- Cross-member that carries a small vehicle's swivelling drive unit between two steel side walls, 416 mm apart inside.
- Datum: the pivot axis, midway between the walls; heights from the floor.
- Pivot housing, from below: face at 122 mm, 56 mm spigot 8 mm high, four M6 threads on an 80 mm circle, 30° off the cross axis.
- Two steering stops below, 67.1 mm to each side and 7.5 mm ahead, on M6.
- Deck and nose lid lie at 160 mm. The lid needs three M5 points 67 mm ahead, at 0 and ±20 mm across.
- The walls' top flanges reach 22 mm inward, 2 mm thick, under 160 mm.
- Inline plugs and a 96 × 22 mm circuit board need a place beside the pivot. Leads come at 141 mm height, from behind 88 mm left and from ahead 155 mm right.
- The pivot's angle sensor sits ahead of the axis, its back 42 mm from it, on two M3 screws at 141 mm height, 8 mm to each side.
- Load: 550 N upward at the pivot when a full load brakes.
- 400 a year.

The bridge has to be stiff in the 38 mm between housing and deck, and still leave room for plugs. An upright channel does both: its base takes the housing, its walls give the depth, and the leads lie inside.

It is 3 mm S235, laser-cut, folded and welded between the side walls. The channel is 90 mm wide. At mid-span the 56.3 mm hole takes most of the base, so I count only the walls: 550 × 416 / 4 = 57 N m over 2 × 3 × 35² / 6 = 1,225 mm³ gives 47 MPa.

The front wall turns forward at the top into a lip for the lid's three screws. Both ends are notched 25 × 10 mm to pass the side walls' flanges. Two 14 mm holes let the leads through, on grommets. Two 3.4 mm holes in the front wall take the angle sensor's screws. A 90 × 50 mm window on one side saves weight.

CAD program (CadQuery, mm):

```python
"""Pivot bridge."""

import cadquery as cq
from math import cos, radians, sin

SIDES = (1, -1)  # left, right
SHEET = 2
PLATE = 3
CLEAR = {3: 3.4, 4: 4.5, 5: 5.5, 6: 6.6}  # ISO 273 clearance holes
CLINCH = {3: (4.2, 6.3, 1.5), 4: (5.4, 7.9, 2), 5: (6.4, 8.7, 2), 6: (8.7, 11, 4)}  # hole, body, height
HALF_W = 210
INNER_W = HALF_W - SHEET
DECK_Z = 160
LEDGE = 24  # width of the flanges under the lids
LEDGE_X = HALF_W - LEDGE
LIP_SCREWS = [(k * 20, -232) for k in (-1, 0, 1)]
GROMMET_HOLE = 14
PIVOT_Y = -165
PIVOT_RANGE = 70
BRIDGE_Z, BRIDGE_W, BRIDGE_LIP, BRIDGE_END = 122, 90, 32, 150
BRIDGE_GROMMET_X, BRIDGE_GROMMET_Z = {1: 88, -1: -155}, 141  # in the rear and the front wall
JUNCTION_AT = (-135, 28)
JUNCTION_HOLES = [(s * 43, 0) for s in SIDES]
SPIGOT_D = 56
HOUSING_SCREWS = [(a * 40 * cos(radians(30)), b * 40 * sin(radians(30))) for a in SIDES for b in SIDES]
PICKUP_Z = 141
PICKUP_SCREWS = [(s * 8, 0) for s in SIDES]
ARM_L = 62
ARM_W = 34
BUFFER_D = 26
BUFFER_X, BUFFER_Y = (ARM_W + BUFFER_D) / 2, ARM_L - PLATE / 2  # with the arm straight ahead
SWING = radians(PIVOT_RANGE)
BUFFERS = [(s * (BUFFER_X * cos(SWING) + BUFFER_Y * sin(SWING)), BUFFER_Y * cos(SWING) - BUFFER_X * sin(SWING)) for s in SIDES]


def shifted(points, x=0, y=0):
    return [(a + x, b + y) for a, b in points]


half = BRIDGE_W / 2
inner = half - PLATE
lip_y = -half - BRIDGE_LIP
section = [
    (lip_y, DECK_Z - PLATE), (-half, DECK_Z - PLATE), (-half, BRIDGE_Z), (half, BRIDGE_Z), (half, DECK_Z),
    (inner, DECK_Z), (inner, BRIDGE_Z + PLATE), (-inner, BRIDGE_Z + PLATE), (-inner, DECK_Z), (lip_y, DECK_Z),
]
bends = {
    PLATE: [section[1], section[6], section[7]],  # inside
    2 * PLATE: [section[2], section[3], section[8]],  # outside
}
bridge = cq.Workplane("YZ").polyline(section).close().extrude(INNER_W, both=True)
for r, corners in bends.items():
    bridge = (
        bridge.edges("|X")
        .filter(lambda e: (round(e.Center().y, 3), round(e.Center().z, 3)) in corners)
        .fillet(r)
    )

ends = [(s * (INNER_W + LEDGE_X - 3) / 2, DECK_Z) for s in SIDES]  # clear of the side walls' flanges
bridge = bridge.cut(
    cq.Workplane("XZ")
    .pushPoints(ends)
    .rect(INNER_W - LEDGE_X + 3, 2 * (DECK_Z - BRIDGE_END))
    .extrude(BRIDGE_W, both=True)
)

floor_holes = (
    cq.Workplane("XY", origin=(0, 0, BRIDGE_Z))
    .circle((SPIGOT_D + 0.3) / 2)
    .extrude(PLATE)
    .pushPoints(HOUSING_SCREWS + BUFFERS)
    .circle(CLEAR[6] / 2)
    .extrude(PLATE)
    .pushPoints(shifted(JUNCTION_HOLES, *JUNCTION_AT))
    .circle(CLINCH[3][0] / 2)
    .extrude(PLATE)
)
bridge = bridge.cut(floor_holes)

lip_holes = (
    cq.Workplane("XY", origin=(0, 0, DECK_Z))
    .pushPoints(shifted(LIP_SCREWS, y=-PIVOT_Y))
    .circle(CLINCH[5][0] / 2)
    .extrude(-PLATE)
)
bridge = bridge.cut(lip_holes)

lightening = (
    cq.Workplane("XY", origin=(148, 0, BRIDGE_Z))
    .box(90, 50, PLATE, centered=(True, True, False))
    .edges("|Z")
    .fillet(15)
)
bridge = bridge.cut(lightening)

for s in SIDES:
    bridge = bridge.cut(
        cq.Workplane("XZ", origin=(BRIDGE_GROMMET_X[s], s * half, BRIDGE_GROMMET_Z))
        .circle(GROMMET_HOLE / 2)
        .extrude(s * PLATE)
    )

bridge = bridge.cut(
    cq.Workplane("XZ", origin=(0, -half, PICKUP_Z))
    .pushPoints(PICKUP_SCREWS)
    .circle(CLEAR[3] / 2)
    .extrude(-PLATE)
)

result = bridge
```
